One block has two jobs in our walking toy puppy: it is each foreleg, and it is the brow that carries the ears.

As a leg, it fits two 4.81 mm sockets, 16 mm apart, in the face of a turning gear. The line between them passes 13.86 mm from the gear's axle. A sleeve of 11 mm diameter sits on that axle. The axle is 23.5 mm above the floor when the body is level, and the foot must reach past that. Another shaft end, 4.6 mm thick, stands 32 mm from the axle and 3 mm out from the gear's face; the leg swings past it. If the leg is held, the axle gives 0.135 N m.

As the brow, it fits two 4.8 mm sockets 16 mm apart, and carries an ear 16 mm either side of the middle on its opposite edge.

Keep to the block range: 8 mm pitch and thickness, edges 5.7 mm from the sockets, pegs 3.8 mm long. We need 150,000 a year.

Five sockets in a row settle both jobs. One long edge has pegs 8 mm either side of the middle, which fit the gear or the face. The other has pegs at the middle and at ±16 mm, where the ears go.

The beam measures 43.4 x 11.4 x 8 mm. With its end peg, the foot lies 25.5 mm from the middle of the leg. The body's corners sweep √(17.9² + 21.7²) = 28.1 mm from the axle, and so pass the neighbouring shaft end with 1.6 mm to spare. The end pegs sweep wider, but pass about 0.3 mm outside the end of that shaft.

A held leg pushes back with 135 / 25.5 = 5.3 N at the foot. The more heavily loaded peg takes 5.3 × 25.5 / 16 + 5.3 / 2 = 11 N, about 1 MPa in shear.

It is ABS, injection moulded and parted on the middle plane through the pegs. Pockets in the pegs and 3 mm recesses in both faces keep the sections thin, so the surfaces do not sink.

The model, in build123d:

```python
"""Beam 1x5."""

from functools import cache
from math import atan2, degrees, radians, tan
from build123d import *

PITCH = 8.0
THICK = 8.0
EDGE = 5.7  # from the outer sockets to the edge
CORNER = 0.6
RIM = 1.1
SOCKET, RING = 4.8, 7.2
WIDE_SOCKET, WIDE_RING = 7.6, 9.8
RECESS = 3.0  # both faces are cored out round the rings, down to a middle web
RIB, RIB_DROP = 2.4, 1.2  # ribs tie the rings together below their tops
LEAD_IN = 0.3
GRIP = 0.08
PEG, PEG_NARROW, PEG_LONG = SOCKET + GRIP, 4.7, 3.8
PEG_LAND, PEG_RELIEF = 1.6, 0.15  # beyond its land a peg narrows, and only guides
PEG_FLATS, PEG_TIP = 4.4, 0.5
PEG_POCKET_LONG, PEG_POCKET_WIDE, PEG_WEB = 1.8, 2.0, 1.2
DRAFT, FINE_DRAFT = 1.0, 0.55


def lean(high, draft=DRAFT):
    return high * tan(radians(draft))


def turned(*outline):
    """The solid of revolution about z of an outline of (r, z) corners."""
    with BuildPart() as body:
        with BuildSketch(Plane.XZ):
            Polygon(*outline, align=None)
        revolve(axis=Axis.Z)
    return body.part


def socket_room(d, thick=THICK):
    """The room of a block's socket: two drafted core pins meet in the middle, and each is d across half way down."""
    r, mouth = d / 2, thick / 2
    half = [(r + lean(mouth / 2 - LEAD_IN, FINE_DRAFT), mouth - LEAD_IN), (r + LEAD_IN, mouth), (0, mouth)]
    return turned(*[(x, -z) for x, z in half[::-1]], (r - lean(mouth / 2, FINE_DRAFT), 0), *half)


def oval_peg(root, tip):
    """A smooth peg along z, widest along y: a land without draft, a taper and a lead-in."""
    guide = tip - PEG_TIP - PEG_LAND
    with BuildPart() as peg:
        with BuildSketch(Plane.XY.offset(root)):
            SlotOverall(PEG, PEG_NARROW, rotation=90)
        extrude(amount=PEG_LAND - root)
        extrude(peg.faces().sort_by(Axis.Z)[-1], guide, taper=degrees(atan2(PEG_RELIEF / 2, guide)))
        extrude(peg.faces().sort_by(Axis.Z)[-1], PEG_TIP, taper=45)
    return peg.part


def slab(x0, x1, y0, y1, z, high, corner=0.0, draft=DRAFT):
    """A block that has its sizes at z and narrows from there, upward or downward."""
    with BuildPart() as body:
        with BuildSketch(Plane(((x0 + x1) / 2, (y0 + y1) / 2, z), x_dir=(1, 0, 0), z_dir=(0, 0, high))) as plan:
            Rectangle(x1 - x0, y1 - y0)
            if corner:
                fillet(plan.vertices(), corner)
        extrude(amount=abs(high), taper=draft)
    return body.part


@cache
def edge_peg():
    """A peg along +x from a block's edge, with a pocket in each flat."""
    with BuildPart() as peg:
        add(oval_peg(-RIM / 2, PEG_LONG), rotation=(0, 90, 0))
        Box(3 * PEG_LONG, 2 * PEG, PEG_FLATS, mode=Mode.INTERSECT)
        for side in (1, -1):
            add(slab(0, PEG_POCKET_LONG, -PEG_POCKET_WIDE / 2, PEG_POCKET_WIDE / 2, side * PEG_FLATS / 2, side * (PEG_WEB - PEG_FLATS) / 2), mode=Mode.SUBTRACT)
    return peg.part


def peg_block(outline, sockets, wide, ribs, pegs, blind=(), corner=CORNER):
    """A rim, a middle web, and ringed sockets tied by ribs on both faces.
    Sockets are (x, y), ribs (x, y, angle, length) and pegs (x, y, angle); blind rings have no through hole."""
    half, rib_top = THICK / 2, THICK / 2 - RIB_DROP
    with BuildPart() as body:
        with BuildSketch() as plan:
            Polygon(*outline, align=None)
            fillet(plan.vertices(), corner)
        extrude(amount=half, both=True, taper=DRAFT)
    with BuildPart() as recesses:
        with BuildSketch(Plane.XY.offset(half)):
            Polygon(*outline, align=None)
            offset(amount=-RIM, kind=Kind.INTERSECTION)
        extrude(amount=-RECESS, taper=DRAFT)
        mirror(about=Plane.XY)
    with BuildPart() as lattice:
        with BuildSketch():
            for x, y, angle, long in ribs:
                with Locations((x, y)):
                    Rectangle(long, RIB, rotation=angle)
        extrude(amount=rib_top, both=True)
        for spots, d in (([*sockets, *blind], RING), (wide, WIDE_RING)):
            if spots:
                with Locations(*spots):
                    add(turned((0, -half), (d / 2, -half), (d / 2 + lean(half), 0), (d / 2, half), (0, half)))
        if blind:
            with Locations(*blind):
                add(socket_room(SOCKET), mode=Mode.SUBTRACT)
    with BuildPart() as block:
        add(body.part)
        add(recesses.part - lattice.part, mode=Mode.SUBTRACT)
        with Locations(*[Location((x, y, 0), angle) for x, y, angle in pegs]):
            add(edge_peg())
        for spots, d in ((sockets, SOCKET), (wide, WIDE_SOCKET)):
            if spots:
                with Locations(*spots):
                    add(socket_room(d), mode=Mode.SUBTRACT)
    return block.part


def half_size(count):
    return (count - 1) * PITCH / 2 + EDGE


columns = 5
rows = 1
wide = ()

xs, ys = ([(k - (n - 1) / 2) * PITCH for k in range(n)] for n in (columns, rows))
a, b = half_size(columns), half_size(rows)
wide = [(i * PITCH, j * PITCH) for i, j in wide]
sockets = [(x, y) for x in xs for y in ys if (x, y) not in wide]
ribs = [(0, y, 0, 2 * a) for y in ys] + [(x, 0, 90, 2 * b) for x in xs]
pegs = [(x, b, 90) for x in xs[::2]] + [(x, -b, 270) for x in xs[1::2]] + [(a, y, 0) for y in ys[::2]] + [(-a, y, 180) for y in ys[1::2] or ys]

result = peg_block([(-a, -b), (a, -b), (a, b), (-a, b)], sockets, wide, ribs, pegs)
```
